A robot's water pipe runs over its hull and ends in a thick collar that carries the hose inlets behind the stern. The pipe has its own mounts. When the hoses bear down on the inlets, this part props the collar on the hull.

- Collar: stainless, 102 mm outside diameter, 30 mm long, axis level and 65 mm above the hull's top face.
- The hull's top face is flat under the first 22 mm of the collar, counted from its front end, then bends down by 25° toward the stern.
- Unloaded, it must not touch the hull, since pipe and lid are lifted off together. It must bear before the collar has sunk 2 mm.
- Worst load: 8 kN downward, which is half the robot's weight on the couplings, levered about the nearest mount.
- A cover leaves 108 mm of width round the collar.
- Hose water and grit. 150 a year.

Only compression has to pass, over a short height, so a flat plate standing across the pipe is enough. It is laser-cut from 6 mm stainless steel 304, the collar's own metal, and welded to it.

The upper edge is cut to the collar's 102 mm circle. The plate is 64 mm wide, which gives about 69 mm of weld on each face and keeps well inside the cover. It is 13 mm high at the middle and 24 at the sides, too squat to buckle.

The lower edge is straight and stands 1 mm above the hull. That gap absorbs welding error and lets the pipe lift off freely, yet closes within the 2 mm allowed.

At 8 kN the plate sees 8,000 / (64 × 6) = 21 MPa. It is welded on 20 to 26 mm from the collar's front end, so only about a third of its thickness, 2 mm, meets the flat of the hull. There that is 63 MPa.

The part in FreeCAD (millimetres):

```python
"""Collar foot. Stands a millimetre over the stern, and meets it when the hoses bear down.

Drawn from the collar's axis, with y upward and z along the pipe. HULL_TOP and PIPE_Z are heights above the ground.
"""

import FreeCAD as App
import Part
from FreeCAD import Vector

HULL_TOP = 240
PIPE_Z = 305
COLLAR_D = 102


def span(xs, ys, zs):
    return Part.makeBox(xs[1] - xs[0], ys[1] - ys[0], zs[1] - zs[0], Vector(xs[0], ys[0], zs[0]))


foot = span((-32, 32), (HULL_TOP + 1 - PIPE_Z, -30), (-3, 3))
collar = Part.makeCylinder(COLLAR_D / 2, 6, Vector(0, 0, -3))

result = foot.cut(collar)
Part.show(result)
```
